In a dry ball joint for a cryogenic stage, a leaf spring must press a ball into its seat. This part passes the force from leaf to ball. Heights are from the ball's centre, toward the neck.

- Ball Ø4, titanium with a dry-film coating, on a Ø2 neck that swings up to 15°
- The stud's Ø3 shoulder must pass through at assembly
- Leaf underside at 1.8 mm where its ends are held; this part must bow its middle up by 0.17 mm, within 0.01, for 18 N
- The leaf bears through two opposed tongues, tips 5 mm apart
- In half the joints a Ø1 pin, 6.8 mm long, crosses the ball's centre and rocks 9°; stay clear of it
- Seat below ends at 0.6 mm; the pocket around is 9 × 9.6 mm
- 4 K to 300 K, vacuum, no grease
- 720 a year

The height sets the spring force, so it is the one size to chase: 1.8 + 0.17 = 1.97 mm above the ball's centre. I turn the ring in phosphor bronze, which runs dry against the coated ball, then grind and lap the top until the leaf has its set.

A cone of 36° half angle touches the ball 1.18 mm up, on a circle of Ø3.2. Above it the bore is 3.1 mm, just enough for the Ø3 shoulder. The last 0.5 mm flares to Ø4.1 to free the swinging neck.

The outside is Ø6. The leaf's tongues begin 2.5 mm from the axis, so they land on the outer 0.5 mm of the rim.

Below, the ring starts at 1 mm and its underside rises to 1.15 mm at the rim. At 9° the pin's top is at 0.98 mm there, so it passes with 0.17 mm to spare.

CAD program (CadQuery, mm):

```python
"""Pressure ring."""

from math import cos, radians, tan
import cadquery as cq

BALL_D = 4
PLATE_Z = 1  # face of base or platform
RIDGE_H = 1.2
LEAF_T = 0.4
LEAF_SET = 0.17
RING_D, RING_BORE, RING_CONE, RING_Z = 6, 3.1, 36, (1, PLATE_Z + RIDGE_H - LEAF_T + LEAF_SET)
RING_LIP_D, RING_RIM_Z, RING_SINK = 4, 1.15, 0.5  # room for the swing of torque pin and neck


def section(*points):
    """Half section of a round piece, from (diameter, z) points."""
    return cq.Workplane("XZ").polyline([(d / 2, z) for d, z in points]).close()


def cone_d(half_angle, z):
    """Diameter, z from the ball's centre, of a cone that touches the ball."""
    return BALL_D / cos(radians(half_angle)) - 2 * z * tan(radians(half_angle))


def cone_z(half_angle, d):
    return (cone_d(half_angle, 0) - d) / 2 / tan(radians(half_angle))


RING_INSIDE = [(cone_d(RING_CONE, RING_Z[0]), RING_Z[0]), (RING_BORE, cone_z(RING_CONE, RING_BORE)),
               (RING_BORE, RING_Z[1] - RING_SINK), (RING_BORE + 2 * RING_SINK, RING_Z[1])]
RING_UNDERSIDE = [(RING_LIP_D, RING_Z[0]), (RING_D, RING_RIM_Z)]

ring = section(*RING_INSIDE, (RING_D, RING_Z[1]), *RING_UNDERSIDE[::-1]).revolve(360, (0, 0), (0, 1))

result = ring
```
